A rack for five pipettes hangs on the side of a robot's column and folds up by 90 degrees when empty. This is the hinge's moving half. Measure x from the column's face (negative outward), y along the hinge pin, z from the rack's middle. The fixed half has a flange out to x -6, up to z 7, and a lug 8 mm thick. The pin lies at x -4.6, z 15: a shoulder screw, 4 mm across and 14 mm long, with a 6 mm head and M3 thread. It also draws up four disc springs, 0.6 mm high each when free, and two 0.5 mm shims between lug and head; a third shim lies on the lug's other side. The printed rack has a pocket from x -16, 40.3 mm wide, z -12 to 7, with screws from below at x -11.2, y -14 and 14. Loaded and pushed by the arm, the rack weighs on the hinge with 5.5 N m. 150 a year.

Open, the rack should rest on metal, not on friction. So the leaf's flat heel bears on the flange at x -6, and the pin only holds the top. The heel bears from 8 to 27 mm below the pin, harder toward the bottom, so its force acts about 19 mm below the pin, and 5.5 N m makes about 5.5 / 0.019 = 290 N. I mill the leaf from aluminium 6061-T6.

A block 10 x 40 x 19 mm fills the rack's pocket and has two M3 threads from below. Above it two cheeks straddle the lug. The gap between them is 12.1 mm, enough to slip in the springs unloaded.

One cheek, 3.9 mm thick, has a 6.1 mm hole in which the screw's head sits. The other is 7 mm thick, with a 4.1 mm pilot for the shoulder and then the M3 thread. Tightening the screw squeezes the springs against the lug, which gives the friction for folding. The shoulder stops 0.5 mm short of the pilot's end, and the same friction drags on the screw's head, so medium thread locker must keep the screw where it is set. The cheeks end 0.3 mm from the column and are rounded about the pin. Their top lies at z 19.3, 4.3 mm above the pin, and passes the column with 0.26 mm to spare as they turn. At 4.5 mm above the pin only 0.08 mm would be left, and the pilot's play can take 0.05 mm of that, so they might rub.

CAD program (CadQuery, mm):

```python
"""Hinge leaf."""

import cadquery as cq

PITCH = {2: 0.4, 2.5: 0.45, 3: 0.5, 4: 0.7, 5: 0.8, 6: 1}
HINGE_X, HINGE_Z, KNUCKLE_R, LUG_HALF, CHEEK_HALF = -4.6, 15, 4.5, 4, 11.5
ROOT_T, HINGE_HALF, HINGE_BLOCK_Z, LEAF_END = 6, 20, (-12, 7), -16
HINGE_PIN_D, HINGE_PIN_L, HINGE_PIN_HEAD, HINGE_THREAD, SHIM_T, DISCS = 4, 14, (6, 3), (3, 4), 0.5, 4
DISC_FREE = 0.6
DISC_FITTED = 0.45
LEAF_SCREWS = [(-11.2, -14), (-11.2, 14)]
LEAF_SCREW_D, LEAF_SCREW_DEPTH = 3, 8
STACK_TOP = LUG_HALF + 2 * SHIM_T + DISCS * DISC_FITTED
CHEEK_GAP = (-LUG_HALF - SHIM_T, LUG_HALF + 2 * SHIM_T + DISCS * DISC_FREE + 0.2)  # it takes the discs unloaded
HINGE_PILOT = STACK_TOP - HINGE_PIN_L - 0.5


def leaf_profile():
    """The hinge's moving half from the side; its heel bears on the root's flange."""
    top = HINGE_Z + KNUCKLE_R - 0.2  # so that the cheeks clear the column as they turn
    corners = [
        (-ROOT_T, HINGE_BLOCK_Z[0], 0),
        (-ROOT_T, HINGE_BLOCK_Z[1] + 2.6, 4.2),
        (HINGE_X + 4.3, HINGE_Z - 2.6, 3),
        (HINGE_X + 4.3, top, 4.2),
        (HINGE_X - 2.8, top, 4.2),
        (LEAF_END, HINGE_BLOCK_Z[1], 0),
        (LEAF_END, HINGE_BLOCK_Z[0], 0),
    ]
    body = cq.Workplane("XZ").polyline([(x, z) for x, z, _ in corners]).close().extrude(CHEEK_HALF, both=True)
    for x, z, radius in corners:
        if radius:
            body = body.edges(cq.selectors.NearestToPointSelector((x, 0, z))).fillet(radius)
    return body


def hinge_bore(d, y, depth):
    """A bore on the hinge's axis, from y towards -y."""
    return cq.Workplane("XZ", origin=(HINGE_X, y, HINGE_Z)).circle(d / 2).extrude(depth)


def screw_bores(d, depth):
    """Bores for the rack's screws, up from the underside."""
    return cq.Workplane("XY", origin=(0, 0, HINGE_BLOCK_Z[0])).pushPoints(LEAF_SCREWS).circle(d / 2).extrude(depth)


leaf = cq.Workplane("XY", origin=(LEAF_END, 0, HINGE_BLOCK_Z[0])).box(
    -ROOT_T - LEAF_END, 2 * HINGE_HALF, HINGE_BLOCK_Z[1] - HINGE_BLOCK_Z[0], centered=(False, True, False)
)
leaf = leaf.union(leaf_profile())

# the gap between the cheeks
gap = cq.Workplane("XY", origin=(LEAF_END - 1, CHEEK_GAP[0], HINGE_BLOCK_Z[1])).box(
    2 - LEAF_END, CHEEK_GAP[1] - CHEEK_GAP[0], 25 - HINGE_BLOCK_Z[1], centered=False
)
leaf = leaf.cut(gap)

# rack screws: thread, then the tap drill beyond it
leaf = leaf.cut(screw_bores(LEAF_SCREW_D, LEAF_SCREW_DEPTH))
leaf = leaf.cut(screw_bores(LEAF_SCREW_D - PITCH[LEAF_SCREW_D], LEAF_SCREW_DEPTH + 2 * PITCH[LEAF_SCREW_D]))

# hinge pin: head, pilot and thread
leaf = leaf.cut(hinge_bore(HINGE_PIN_HEAD[0] + 0.1, CHEEK_HALF, CHEEK_HALF - CHEEK_GAP[1]))
leaf = leaf.cut(hinge_bore(HINGE_PIN_D + 0.1, CHEEK_GAP[0], CHEEK_GAP[0] - HINGE_PILOT))
leaf = leaf.cut(hinge_bore(HINGE_THREAD[0], HINGE_PILOT, CHEEK_HALF + HINGE_PILOT))

result = leaf
```
